Where a robot's forearm tube meets its elbow, two clamp halves hold the links together. Something has to cover them, so that dirt, splashes and fingers stay out of the gaps and screw pockets.
- The closed clamp is Ø97.6 and 11 mm wide, with two 3.2 mm slits and two open screw pockets.
- On each side stands a Ø100 shoulder. The shoulder faces are 13 mm apart, with the clamp midway.
- The outside should run flush with the shoulders.
- The coupling doesn't turn in use. 4,000 a year are needed.
- The cover must come off by hand to reach the screws, and go back on without parting the links.
- Splash water, 0 to 50 °C.

A rigid cover would have to be split and fastened. A closed rubber ring needs neither: it waits on the slimmer tube while the screws are tightened, and is then stretched over the shoulder.

I mould it in NBR as a plain ring, Ø94 inside and Ø96.4 outside. The bore is 3.6 mm smaller than the clamp, a stretch of 3.8%, and that still holds the ring once its edges are pressed. To pass the Ø100 shoulder it stretches by 6.4%, which a hand can do.

It is moulded 13.5 mm wide for a 13 mm room. Stretched onto the clamp it is still 13.25 mm wide. Each edge is so pressed 0.12 mm against its shoulder and closes the joint there. The 1.2 mm wall bridges the slits and screw pockets.

The bore is so small because rubber keeps its volume: squeezed 3.7% in width, a ring wants to grow 1.9% round. One moulded Ø97.2 inside and Ø100 outside would grow to Ø99.0 and Ø101.9, go slack on the Ø97.6 clamp and stand up to about 0.9 mm proud. The Ø94 bore would grow only to Ø95.8, so the ring still grips the clamp, and its 1.2 mm wall ends flush.

CAD program (OpenSCAD, mm):

```openscad
// Forearm band.

$fn = 192;

band = 13;
band_t = 1.2;
band_press = 0.25;  // a band is so much wider than its room, at each edge
band_stretch = 3.6;  // and moulded so much smaller than its place, on diameter, to grip though its edges are pressed
bend_r = 50;
eps = 0.01;

module ring(inner_d, outer_d, low, high) {
    translate([0, 0, low])
        difference() {
            cylinder(d = outer_d, h = high - low);
            translate([0, 0, -eps])
                cylinder(d = inner_d, h = high - low + 2 * eps);
        }
}

module band(r) {
    ring(2 * (r - band_t) - band_stretch, 2 * r - band_stretch,
         -band / 2 - band_press, band / 2 + band_press);  // stretched onto the clamp
}

band(bend_r);
```
